Each cutting motor of our mower hangs from a bracket that joins it to its swing arms and its lifting strap. Origin: the spindle's axis, in the blades' plane; x across, y to the rear, z up.

- Motor: a 90 mm flat top at z = 92, four M5 screws on an 80 mm circle at 45°, and a cable gland 17 mm across at x = 23.
- Arms: 8 mm pins along x, at y = −54, z = 48 and 80. The arms' inner faces are at x = ±53 with 1.5 mm bush flanges inside them.
- Strap: 25 mm wide, pulling up at y = +65 on three heads and y = −65 on two. It is held at z = 110 by a clamp 56 mm wide with M5 bolts at x = ±19.
- Outer heads also carry a guard on one side: M5 bolts at y = ±16, z = 62.

An obstacle can put 775 N on the lower pin, fore and aft. It works outdoors. 3,000 a year, one version.

One version must take its strap in front or behind, so the bracket gets an upright tab at both ends. All its faces then fold from one cross-shaped blank: a top plate, two cheeks down and two tabs up. Laser-cut and bent 5052-H32 sheet, 3 mm thick, does this without a tool.

The plate lies on the motor's top, with a 19 mm hole round the gland. The cheeks' outer faces are 102 mm apart, which leaves 0.5 mm of play at each bush flange. They reach forward past the plate to carry the pins in 8.2 mm holes. The 775 N splits between two cheeks, so each hole sees 388/(8 × 3) = 16 MPa.

The tabs are 56 mm wide and take M5 press nuts in 6.4 mm holes. Both cheeks have the guard's holes, so the bracket fits either end of the row. Tumbling takes off the sharp edges near the strap and cable.

CAD program (CadQuery, mm):

```python
"""Head bracket."""

import cadquery as cq

SHEET = 3
TAB_Y = 63
TAB_W = 56
TAB_Z = 118
CLAMP_X = 19
CLAMP_Z = 110
CAP_TOP = 92
CAP_PCD = 80
GLAND_OFF = 23
CHEEK_X = 51
PIN_Y = -54
PINS_Z = (48, 80)
PIN_D = 8
DEFLECTOR_BOLTS = [(-16, 62), (16, 62)]
SIDES = (1, -1)

BEND = 4  # inside radius of the folds

top, low = CAP_TOP + SHEET, PINS_Z[0] - 12

# Cap plate with a cheek folded down at each side
inside = (
    cq.Workplane("XY", origin=(0, 0, low))
    .box(2 * (CHEEK_X - SHEET), 140, CAP_TOP - low, centered=(True, True, False))
    .edges("|Y and >Z")
    .fillet(BEND)
)
cheeks = (
    cq.Workplane("XY", origin=(0, 0, low))
    .box(2 * CHEEK_X, 140, top - low, centered=(True, True, False))
    .edges("|Y and >Z")
    .fillet(BEND + SHEET)
    .cut(inside)
)

# Side outline of the cheeks
outline = (
    cq.Workplane("YZ")
    .polyline(
        [
            (PIN_Y - 12, low),
            (20, low),
            (38, top - 28),
            (38, top),
            (-38, top),
            (-38, top - 7.5),
            (PIN_Y - 12, top - 7.5),
        ]
    )
    .close()
    .extrude(60, both=True)
)
for y, z, r in [(PIN_Y - 12, low, 8), (20, low, 6), (PIN_Y - 12, top - 7.5, 4)]:
    outline = outline.edges(cq.selectors.NearestToPointSelector((0, y, z))).fillet(r)

# Strip with a tab folded up at each end
between = (
    cq.Workplane("XY", origin=(0, 0, top))
    .box(TAB_W, 2 * (TAB_Y - SHEET), TAB_Z - top, centered=(True, True, False))
    .edges("|X and <Z")
    .fillet(BEND)
)
tabs = (
    cq.Workplane("XY", origin=(0, 0, CAP_TOP))
    .box(TAB_W, 2 * TAB_Y, TAB_Z - CAP_TOP, centered=(True, True, False))
    .edges("|X and <Z")
    .fillet(BEND + SHEET)
    .cut(between)
)

cap = cq.Workplane("XY", origin=(0, 0, top))
cap_screws = cap.polarArray(CAP_PCD / 2, 45, 360, 4).circle(5.5 / 2).extrude(12, both=True)
gland = cap.center(GLAND_OFF, 0).circle(19 / 2).extrude(12, both=True)
pins = (
    cq.Workplane("YZ")
    .pushPoints([(PIN_Y, z) for z in PINS_Z])
    .circle((PIN_D + 0.2) / 2)
    .extrude(60, both=True)
)
deflector_bolts = cq.Workplane("YZ").pushPoints(DEFLECTOR_BOLTS).circle(5.5 / 2).extrude(60, both=True)
clamp_bolts = (
    cq.Workplane("XZ")
    .pushPoints([(s * CLAMP_X, CLAMP_Z) for s in SIDES])
    .circle(6.4 / 2)
    .extrude(70, both=True)
)

result = (
    cheeks.intersect(outline)
    .union(tabs)
    .cut(cap_screws)
    .cut(gland)
    .cut(pins)
    .cut(deflector_bolts)
    .cut(clamp_bolts)
)
```
